This wheel carries and drives one side of a pool cleaner, and one design must serve left and right. From its inner face outward, two 12 × 21 × 5 mm ball bearings lie at 0 to 5 and 14 to 19 mm; a 12-tooth module 1 pinion, profile shift +0.4, enters 10 mm deep. With the pinion 63 mm from the axle the wheel must turn with it, and at 58 mm against it, with tooth forces up to 61 N. A tyre sits on a 174 mm rim up to 26.3 mm, driven through 36 slots 2.4 mm wide and 2 mm deep at 20 to 26.3 mm, and a 106 mm trim disc seats at 14 mm. It runs in sandy, chlorinated water without grease; 60,000 a year.

The two pinion positions call for two facing tooth rings: an internal one of 138 teeth, (138 − 12)/2 = 63 mm, and an external one of 104 teeth, (104 + 12)/2 = 58 mm. With both on every wheel, one mould serves both sides.

Acetal suits wet teeth without grease. Profile shift and backlash leave the 104-tooth ring's teeth only about 1.0 mm thick at the pitch circle, so their form factor is about 0.27. At 61 N over 8.5 mm of full tooth width, bending is about 61/(8.5 × 0.27) = 27 MPa, under half of acetal's yield strength of some 60 MPa. The rings take all the backlash, which leaves room for sand and keeps the small pinion's teeth thick.

A 2.5 mm web with six low spokes joins hub and inner ring. The dished face backs the outer ring and carries the rim. Thirty-six keys on the rim turn the tyre.

Moulded bearing seats vary, so eight crush ribs in each grip the outer ring by 0.12 mm. Between the ribs the seat is 21.1 mm wide, 0.1 mm more than the ring, so only the ribs press on it, even where a seat comes out a little small. At 20.92 mm, 0.08 mm less than the ring, the whole seat would press on it and the ribs could not take up the variation. The wheel is filled from its centre through a diaphragm, which keeps the rings round; drilling then opens the 19 mm bore between the seats.

CAD program (build123d, mm):

```python
"""Wheel."""

import math
from build123d import *

WALL = 2.5
DRAFT = math.tan(math.radians(0.6))
RIM_R = 87
FACE_R = 82
WHEEL_W = 30
LIP_Z = 26.3
KEYS, KEY_W, KEY_H, KEY_Z = 36, 2.4, 2, 20                      # rim teeth that key into the tyre
DISH = [(77, 30), (70, 28), (62, 23), (55.5, 18.2)]
DISH_BACK = [(55.6, 15.2), (66, 22.8), (73.5, 26.5), (77.5, 27.5)]
WEB_Z, HUB_R, HUB_H, HUB_BORE, SPOKES = 14, 13, 19, 19, 6
BEARING = (12, 21, 5)           # 6801: bore, outside, width
SEAT_RIBS = 8
SEAT_GRIP = 0.12
DISC_R = 53
MODULE, THINNING = 1, 0.12
OUTER_RING = 138
INNER_RING = 104
RING_SHIFT, RING_THINNING = 0.4, 0.3    # profile shift, which the pinion gains and the rings make room for; thinning of the rings' teeth, which gives all the backlash


def polar(r, degrees):
    return Vector(r * math.cos(math.radians(degrees)), r * math.sin(math.radians(degrees)))


def chain(*runs):
    """A closed outline through runs of points: a list is straight from point to point, a tuple is a curve."""
    edges, ends = [], []
    for run in runs:
        points = [Vector(p) for p in run]
        edges.append([Edge.make_spline(points)] if isinstance(run, tuple) else [Edge.make_line(a, b) for a, b in zip(points, points[1:])])
        ends.append((points[0], points[-1]))
    for k, (_, last) in enumerate(ends):
        first = ends[(k + 1) % len(ends)][0]
        if (first - last).length > 1e-6:
            edges[k].append(Edge.make_line(last, first))
    return Wire([e for run in edges for e in run])


def profile(*runs):
    """The sketch of an (r, z) outline."""
    return Plane.XZ * Face(chain(*runs))


def turned(*runs):
    return Solid.revolve(profile(*runs), 360, Axis.Z)


def grown(corners, grow):
    """The corners of a polygon whose sides are moved out."""
    corners = [Vector(p) for p in corners]
    pairs = list(zip(corners, corners[1:] + corners[:1]))
    hand = math.copysign(1, sum(a.cross(b).Z for a, b in pairs))
    normals = [Vector(b.Y - a.Y, a.X - b.X).normalized() * hand for a, b in pairs]
    return [p + (m + n) / (1 + m.dot(n)) * grow for p, m, n in zip(corners, normals[-1:] + normals, normals)]


def faceted(corners, *levels, on=Plane.XY):
    """A drafted prism with flat sides: the polygon, grown, at each (height, grow)."""
    rings = [[on.from_local_coords(p + Vector(0, 0, z)) for p in grown(corners, grow)] for z, grow in levels]
    sides = [[a[k - 1], a[k], b[k], b[k - 1]] for a, b in zip(rings, rings[1:]) for k in range(len(corners))]
    return Solid(Shell([Face(Wire.make_polygon(side)) for side in [rings[0], *sides, rings[-1]]]))


def corners_of(x0, x1, y0, y1):
    return [(x0, y0), (x1, y0), (x1, y1), (x0, y1)]


def cone(r, z0, z1, at=(0, 0), way=1):
    """A boss of radius r at z0 that narrows toward z1; with way = -1 it widens."""
    slim = r - way * DRAFT * abs(z1 - z0)
    return Solid.make_cone(r, slim, abs(z1 - z0), Plane((*at, z0), z_dir=(0, 0, z1 - z0)))


def flanks(count, grow, steps, gap_first=False, shift=0, thinning=THINNING):
    """Points up and down the flanks of an involute gear with a tooth, or a gap, on +x. Under the base circle the flanks are parallel."""
    pressure, r = math.radians(20), MODULE * count / 2
    base = r * math.cos(pressure)
    involute = lambda a: math.tan(a) - a
    # with a negative thinning it is the room inside an internal gear
    low, high = [r + (shift + h) * MODULE for h in ((-0.95, 1.25) if thinning < 0 else (-1.25, 0.95))]
    half = ((math.pi / 2 + 2 * shift * math.tan(pressure)) * MODULE - thinning) / (2 * r) + involute(pressure)
    width = lambda q: math.degrees(half + grow / q - involute(math.acos(base / q)) if q > base else math.asin((base * math.sin(half) + grow) / q))
    radii = [low + grow + (high - low) * k / steps for k in range(steps + 1)]
    middles = [(k + 0.5 * gap_first) * 360 / count for k in range(count)]
    return [tuple(polar(q, middle + way * width(q)) for q in radii[::-way]) for middle in middles for way in (-1, 1)]


def tooth_ring(count, *levels, **form):
    """With so many teeth the flanks are straight."""
    return faceted([p for flank in flanks(count, 0, 1, **form) for p in flank], *levels)


seat, width = BEARING[1] / 2 + 0.05, BEARING[2]         # the seat clears the outer ring, which only the crush ribs grip
outer_r, inner_r, back = OUTER_RING / 2, INNER_RING / 2, WEB_Z - WALL
with BuildPart() as wheel:
    revolve(profile([(FACE_R + 0.05, LIP_Z), (FACE_R, WHEEL_W - 0.6), (FACE_R - 0.6, WHEEL_W), DISH[0]], tuple(DISH),
                    [DISH[-1], (DISC_R + 0.3, WEB_Z + 3.6), (DISC_R + 0.25, WEB_Z),
                     (HUB_R + 0.1, WEB_Z), (HUB_R, HUB_H), (seat + 0.4, HUB_H), (seat, HUB_H - 0.4), (seat, HUB_H - width), (HUB_BORE / 2, HUB_H - width),
                     (HUB_BORE / 2, width), (seat, width), (seat, 0.4), (seat + 0.4, 0), (HUB_R, 0), (HUB_R + 0.15, back), (DISH_BACK[0][0] - 0.1, back), DISH_BACK[0]],
                    DISH_BACK,
                    [DISH_BACK[-1], (FACE_R - WALL, WHEEL_W - WALL), (FACE_R - WALL + 0.1, LIP_Z - WALL), (RIM_R - WALL, LIP_Z - WALL), (RIM_R - WALL + 0.25, 1),
                     (RIM_R - 0.7, 1), (RIM_R - 0.25, 2), (RIM_R, LIP_Z)]), Axis.Z)
    # two facing tooth rings: the outer drives forward, the inner backward
    blank = turned([(outer_r - 2, 0), (outer_r + 3.8, 0), (outer_r + 4.1, WHEEL_W - 2.4), (outer_r - 2, WHEEL_W - 5.4)])
    add(blank - tooth_ring(OUTER_RING, (-1, DRAFT + 0.05), (WHEEL_W, 0.05 - DRAFT * WHEEL_W), shift=RING_SHIFT, thinning=-RING_THINNING))
    add(tooth_ring(INNER_RING, (0, -0.05), (back + 0.5, DRAFT * WEB_Z - 0.05), shift=-RING_SHIFT, thinning=RING_THINNING) - cone(inner_r - 3.8, -1, WEB_Z))
    key = faceted(corners_of(RIM_R - 1, RIM_R + KEY_H, -KEY_W / 2, KEY_W / 2), (KEY_Z, -DRAFT * (LIP_Z - KEY_Z)), (LIP_Z, 0))
    with PolarLocations(0, KEYS):
        add(key)
    with PolarLocations(BEARING[1] / 2 - SEAT_GRIP + 0.6, SEAT_RIBS):
        for mouth, way in ((0, 1), (HUB_H, -1)):
            add(turned([(0, mouth + way * 0.5), (0.3, mouth + way * 0.5), (0.6, mouth + way * 1.3), (0.6, mouth + way * (width + 0.5)), (0, mouth + way * (width + 0.5))]))
    spoke = faceted(corners_of(HUB_R - 1, inner_r - 3, -0.9, 0.9), (back - 6, -0.1), (back + 0.5, 0))
    with PolarLocations(0, SPOKES):
        add(spoke)

result = wheel.part
```
